Two landing legs spread apart toward the ground, and a tie near their feet has to keep them at their distance. Please size that tie.

It ends in a nylon socket at each leg. Each socket is part of a fork that straddles its leg from inside and is held by one bolt, so the tie drops out with its sockets once both bolts are drawn. The sockets face each other on one horizontal axis. Each has a 12.3 mm bore, 21 mm deep, and their floors are 774.3 mm apart; measure from either floor. If the drone lands at three times its weight on this one pair of legs, the tie sees about 135 N of pull. A sideways slide can reverse it, so allow 150 N both ways. It hangs low, in wet grass and slush, and will be bent now and then. The customer must be able to make a new one with a saw. Forty a year.

Pull is no problem for any tube that fills a 12.3 mm bore; push decides, because the bar is long and thin. I take 12 mm tube with a 1 mm wall in 6061-T6. Its second moment of area is 527 mm⁴, so it buckles at π² x 69,000 x 527 / 774² = 600 N, four times the 150 N allowed for. In plain tension the same load gives 4 MPa over 34.6 mm². A thicker wall would only add to the bar's 72 g.

The length is 774.3 mm, so the ends rest on the socket floors and a push doesn't load the joint. The 0.3 mm of play in the bore is room for epoxy, which takes the pull.

There are no holes and no shaped ends: one saw cut at each end makes the part, and the customer can do the same from stock tube. The old sockets stay glued to the bent bar, so a new pair of them and some epoxy must go with each new tube. Clear anodising is for the slush.

The model, in FreeCAD:

```python
"""Crossbar. Drawn upright: z = 0 is the end on one socket's floor, and z runs along the bar, which lies level on the drone."""

import math
import FreeCAD as App
import Part
from FreeCAD import Vector

STRUT_D = 12
CROSSBAR_WALL = 1
LEG_LEAN = 30
APEX_Z = 200
SIN_LEAN, COS_LEAN = math.sin(math.radians(LEG_LEAN)), math.cos(math.radians(LEG_LEAN))
CROSSBAR_Z = -500
FORK_SEAT = 17
AT_CROSSBAR = (APEX_Z - CROSSBAR_Z) / COS_LEAN
CROSSBAR_LEN = 2 * (AT_CROSSBAR * SIN_LEAN - FORK_SEAT)

outer = STRUT_D
inner = STRUT_D - 2 * CROSSBAR_WALL
length = CROSSBAR_LEN

tube = Part.makeCylinder(outer / 2, length).cut(Part.makeCylinder(inner / 2, length))

result = tube
Part.show(result)
```
